- Job: closes the top of a quadcopter's centre body and ties its four arm hinges together.
- Datum: plate centre, with the arms on the 45° diagonals.
- Each hinge offers M2.5 threads 66.5 and 86.5 mm from the centre, 10 mm either side of its diagonal.
- At full thrust each hinge pushes inward with about 100 N in the plate's plane. The legs don't load this plate.
- A 50 mm square power board lies centred about 21 mm below. The builder needs to reach it with the plate on.
- A battery is strapped on top with a 25 mm strap. Cables and aerials need places to be tied.
- Latch knobs centred 94 mm out along the diagonals, 17 mm either side of them, must stay within reach of fingers.
- Outdoor use. Cost matters; carbon can't be cut in house. 500 a year.

The load lies in the plane of the plate: 100 N over four screws is 25 N each, or 25 / (2.5 × 1.5) = 6.7 MPa of bearing pressure. Phenolic laminate of 1.5 mm carries that, and it can be drilled and routed in house, while carbon would have to be bought in cut to shape. It is less stiff than carbon, so the body twists more easily.

The outline is 156 mm square with the corners cut at 91 mm, just outside the outer hinge screws and short of the knobs' centres.

A 58 x 42 mm window opens over the power board. A shaped window on each side of it passes the battery strap. Six 11 x 5 mm slots take cable ties, and four 6 mm holes take aerials. Rows of 3 mm slots lighten the rest and give more places to tie to.

CAD program (CadQuery, mm):

```python
"""Top plate."""

import cadquery as cq

ARMS = 4
CLEAR_D = 2.8
PLATE_T = 1.5
PLATE_W = 156
PLATE_CORNER = 91
PLATE_CORNER_R = 8
SLOT_W, WINDOW_R, SPARE_HOLE_D = 3, 1.2, 3
LONG_SLOT_AT, LONG_SLOT_L = 58, 64
EDGE_SLOT_AT, EDGE_SLOT_L, EDGE_SLOT_PITCH = 68.5, 35, 41
SPRING_WINDOW_AT, SPRING_WINDOW = 79, (8, 9)
TOP_WINDOW = (58, 42)
SHORT_SLOT_L, SHORT_SLOT_PITCH = 18, 28.5
AERIAL_HOLE_D, AERIAL_HOLE_AT = 6, (14.3, 71.5)
TIE_SLOT, TIE_SLOT_AT, TIE_SLOT_PITCH = (11, 5), 46, 18
RAY_SLOT_AT, RAY_SLOT_L = 52, 26
STRAP_WINDOW = [(37, -19, 1.2), (45, -24, 1.2), (45, -4, 2), (48.5, 0, 2), (45, 4, 2), (45, 24, 1.2), (37, 19, 1.2)]
TOP_HOLES = [(0, 33), (34, 26), (52, 23)]
PIVOT_AT = 105.5
CHEEK_PITCH = 20
CHEEK_SCREWS = (-39, -19)
SIDES = (1, -1)


def outline(corners):
    """A plate-thick polygon through corners (x, y, radius)."""
    body = cq.Workplane("XY").polyline([c[:2] for c in corners]).close().extrude(PLATE_T)
    for x, y, radius in corners:
        if radius:
            corner = cq.selectors.NearestToPointSelector((x, y, PLATE_T / 2))
            body = body.edges("|Z").edges(corner).fillet(radius)
    return body


def plate_blank():
    """The outline, two long slots, and the windows and screw holes at the four hinges."""
    diamond = (
        cq.Workplane("XY")
        .rect(2 * PLATE_CORNER, 2 * PLATE_CORNER)
        .extrude(PLATE_T)
        .rotate((0, 0, 0), (0, 0, 1), 45)
    )
    spring_windows = (
        cq.Workplane("XY")
        .polarArray(SPRING_WINDOW_AT, 45, 360, ARMS)
        .rect(*SPRING_WINDOW)
        .extrude(PLATE_T)
        .edges("|Z")
        .fillet(WINDOW_R)
    )
    screws = [(i * (PIVOT_AT + x), k * CHEEK_PITCH / 2) for x in CHEEK_SCREWS for i in SIDES for k in SIDES]
    screw_holes = (
        cq.Workplane("XY")
        .transformed(rotate=(0, 0, 45))
        .pushPoints(screws + [(y, x) for x, y in screws])
        .circle(CLEAR_D / 2)
        .extrude(PLATE_T)
    )
    return (
        cq.Workplane("XY")
        .rect(PLATE_W, PLATE_W)
        .extrude(PLATE_T)
        .intersect(diamond)
        .edges("|Z")
        .fillet(PLATE_CORNER_R)
        .pushPoints([(0, side * LONG_SLOT_AT) for side in SIDES])
        .slot2D(LONG_SLOT_L, SLOT_W)
        .cutBlind(PLATE_T)
        .cut(spring_windows)
        .cut(screw_holes)
    )


blank, strap_window = plate_blank(), outline(STRAP_WINDOW)
top_window = cq.Workplane("XY").rect(*TOP_WINDOW).extrude(PLATE_T).edges("|Z").fillet(WINDOW_R)

plate = (
    blank.cut(top_window)
    .cut(strap_window)
    .cut(strap_window.rotate((0, 0, 0), (0, 0, 1), 180))
    .pushPoints([(side * LONG_SLOT_AT, 0) for side in SIDES])
    .slot2D(LONG_SLOT_L, SLOT_W, 90)
    .cutBlind(PLATE_T)
    .rarray(2 * EDGE_SLOT_AT, EDGE_SLOT_PITCH, 2, 2)
    .slot2D(EDGE_SLOT_L, SLOT_W, 90)
    .cutBlind(PLATE_T)
    .rarray(SHORT_SLOT_PITCH, 2 * EDGE_SLOT_AT, 3, 2)
    .slot2D(SHORT_SLOT_L, SLOT_W)
    .cutBlind(PLATE_T)
    .rarray(TIE_SLOT_PITCH, 2 * TIE_SLOT_AT, 3, 2)
    .slot2D(*TIE_SLOT)
    .cutBlind(PLATE_T)
    .polarArray(RAY_SLOT_AT, 45, 360, ARMS)
    .slot2D(RAY_SLOT_L, SLOT_W)
    .cutBlind(PLATE_T)
    .rarray(2 * AERIAL_HOLE_AT[0], 2 * AERIAL_HOLE_AT[1], 2, 2)
    .circle(AERIAL_HOLE_D / 2)
    .cutBlind(PLATE_T)
    .pushPoints(list({(i * x, k * y) for x, y in TOP_HOLES for i in SIDES for k in SIDES}))
    .circle(SPARE_HOLE_D / 2)
    .cutBlind(PLATE_T)
)

result = plate
```
